- Holds and seals the long edge of a double-glazed window in a heated, dry cabinet.
- Sits in an aluminium groove 9.5 mm wide. The wall on the room side is 10 mm high, the one on the chamber side 8 mm. The groove is 482 mm long between the frame's corners.
- Takes two 3 mm panes: acrylic on the room side, glass on the chamber side. From the groove's bottom, the acrylic's edge stands at 2.7 mm and the glass at 2.5 mm.
- When warm, the acrylic's edge moves about 0.5 mm towards the bottom and must stay free to do so.
- Similar strips meet it at right angles at both ends. Silicone adhesive bonds it to them and to the glass, but not to the acrylic, so that the window slides in as one.
- The window is slid along the groove by hand, yet room air must not leak past afterwards.
- Chamber air up to 70 °C. 3,600 a year.

Sliding easily and sealing tightly pull against each other, so the section separates the two jobs. The body is 8.6 mm wide and runs loosely in the 9.5 mm groove. Two thin lips on the chamber side stand 1.4 mm high, which makes 10 mm in all. The groove folds them by only 0.5 mm, and they press the body against the outer wall.

The body is 8 mm deep, level with the groove's shorter wall. Two 3 mm channels hold the panes 1.4 mm apart, and the still air between them insulates. The 2 mm back leaves the acrylic 0.7 mm to grow into, more than the 0.5 mm it needs.

Silicone stays soft at 70 °C and needs only a simple extrusion die. The strip is cut 482 mm long at its back, with 45° mitres at both ends to meet its neighbours. Cut ends that merely touch would leak, so silicone adhesive closes the mitres. It also seals the glass in its channel, which is no tighter than the pane. The acrylic is left unbonded, free to grow.

The model, in build123d:

```python
"""Long gasket."""

from build123d import *

WIDTH, DEPTH, HEIGHT = 310, 370, 630
BASE_TOP = 108
TUBE = 20
FIN_T = 1.5
LIP = 8
SILL_TOP = BASE_TOP + TUBE
CLEAR_W, CLEAR_D = WIDTH - 2 * TUBE, DEPTH - 2 * TUBE
CLEAR_H = HEIGHT - TUBE - SILL_TOP
MID_Y, MID_Z = DEPTH / 2, SILL_TOP + CLEAR_H / 2
PANE, PANE_GAP, GASKET_LEG, GASKET_BACK = 3, 1.4, 0.6, 2
GASKET_W = 2 * (PANE + GASKET_LEG) + PANE_GAP  # 0.9 under the groove
GASKET_LIPS, GASKET_LIP_ROOT, GASKET_LIP_LEAN, GASKET_LIP_H = (0.5, 4), 1, 2, 1.4  # the groove folds them by 0.5
DOOR_GAP = 3
DOOR_Y = -DOOR_GAP - TUBE
X, Y, Z = Vector(1, 0, 0), Vector(0, 1, 0), Vector(0, 0, 1)
WINDOWS = {"Side": (CLEAR_D, CLEAR_H), "Top": (CLEAR_W, CLEAR_D), "Door": (CLEAR_W, CLEAR_H)}


def mitred(section, length):
    """A strip along x whose ends are cut at 45 degrees; its full length lies at y = 0."""
    with BuildPart() as strip:
        extrude(Plane.YZ * section, length / 2, both=True)
        with BuildSketch():
            Trapezoid(length, TUBE, 45, align=(Align.CENTER, Align.MIN))
        extrude(amount=TUBE, both=True, mode=Mode.INTERSECT)
    return strip.part


def gasket_section():
    """The body slides in the groove; two thin lips, drawn free, seal on the chamber's side and push it against the fin."""
    with BuildSketch() as section:
        Rectangle(LIP, GASKET_W, align=Align.MIN)
        with Locations((GASKET_BACK, GASKET_LEG), (GASKET_BACK, GASKET_LEG + PANE + PANE_GAP)):
            Rectangle(LIP, PANE, align=Align.MIN, mode=Mode.SUBTRACT)
        with Locations([(x, GASKET_W) for x in GASKET_LIPS]):
            Polygon((0, 0), (GASKET_LIP_ROOT, 0), (GASKET_LIP_ROOT + GASKET_LIP_LEAN, GASKET_LIP_H), (GASKET_LIP_LEAN, GASKET_LIP_H), align=None)
    return section.sketch


def make_gasket(length):
    return mitred(gasket_section(), length)


def place(at, y, z):
    """Puts a piece's origin at a point, with its y and z axes along two directions."""
    return Plane(Vector(at), x_dir=y.cross(z), z_dir=z).location


def rim(window, size, z=0):
    """The middles of a rectangle's bottom, top, left and right edges, y pointing inward."""
    return [window * Location((0, 0, z), turn) * Pos(0, -size[k] / 2) for turn, k in ((0, 1), (180, 1), (-90, 0), (90, 0))]


DOOR = place((0, DOOR_Y, MID_Z), Z, Y)
GLAZING = {  # each at the inner face of its fins, z pointing into the chamber
    "left": ("Side", place((FIN_T - WIDTH / 2, MID_Y, MID_Z), Z, X)),
    "right": ("Side", place((WIDTH / 2 - FIN_T, MID_Y, MID_Z), Z, -X)),
    "top": ("Top", place((0, MID_Y, HEIGHT - FIN_T), Y, -Z)),
    "door": ("Door", DOOR * Pos(0, 0, FIN_T)),
}
GASKET_EDGES = [(where, WINDOWS[kind][n // 2], edge) for where, (kind, at) in GLAZING.items() for n, edge in enumerate(rim(at, WINDOWS[kind]))]
GASKETS = {"Short gasket": CLEAR_W, "Medium gasket": CLEAR_D, "Long gasket": CLEAR_H}
gasket = {length: make_gasket(length) for length in GASKETS.values()}

result = [gasket[length] for _, length, at in GASKET_EDGES if length == CLEAR_H][0]
```
